- Sets how far a brake's hub sits behind a ball bearing on a motor shaft, and so the brake's 0.25 mm air gap. It turns with the shaft.
- Datum: the rear face of the bearing's inner ring, z = 0.
- Shaft: 15.012 mm across to z = 2, then 13.98.
- Bearing inner ring: face from 16 to 21.4 mm across.
- Brake hub: front face at z = 17, with a 20 mm shim before it, nominally 0.5 mm and chosen between 0.1 and 1.0 mm at assembly.
- Fixed parts round it: a bore of 24 mm at the narrowest.
- Load: an M14 × 1 nut at 20 Nm clamps the row.
- 10,000 a year.

This is a plain sleeve whose length does the work: 16.5 mm, which with a 0.5 mm shim puts the hub at 17. The shim takes up the spread of the other parts, so the sleeve needs no grinding to match.

The bore is 15.1 mm, so it slides over the bearing's seat. The outside is 20 mm, the same as the shim. That stays on the inner ring's face and leaves 2 mm to the fixed parts.

The nut pulls with about 20 / (0.2 × 0.014) = 7.1 kN. The smallest contact, on the bearing ring between 16 and 19.4 mm, sees some 75 MPa, which steel carries without settling. A softer metal could creep and close the gap.

Free-cutting 11SMnPb30 turns quickly from bar. All edges have 0.3 mm chamfers, so no burr holds the faces apart, and blackening adds almost nothing to the length.

The model, in CadQuery:

```python
"""Brake spacer. With the shim, it sets the brake's gap. The hub's nut clamps hub, shim, spacer and bearing against the shaft's shoulder."""

import cadquery as cq

BREAK = 0.3
REAR_BEARING = (15, 35, 11)
REAR_BEARING_AT = 120
PLATE_AT = REAR_BEARING_AT + REAR_BEARING[2]
HUB_BORE = 14
HUB_AT = 148
SHIM = (HUB_BORE + 0.1, 20, 0.5)  # chosen from 0.1 to 1.0 to set the gap

BRAKE_SPACER = (REAR_BEARING[0] + 0.1, 20, HUB_AT - SHIM[2] - PLATE_AT)  # bore, outside, length

bore, outside, length = BRAKE_SPACER

sleeve = (
    cq.Workplane("XY")
    .circle(outside / 2)
    .circle(bore / 2)
    .extrude(length)
    .edges("%CIRCLE")
    .chamfer(BREAK)
)

result = sleeve
```
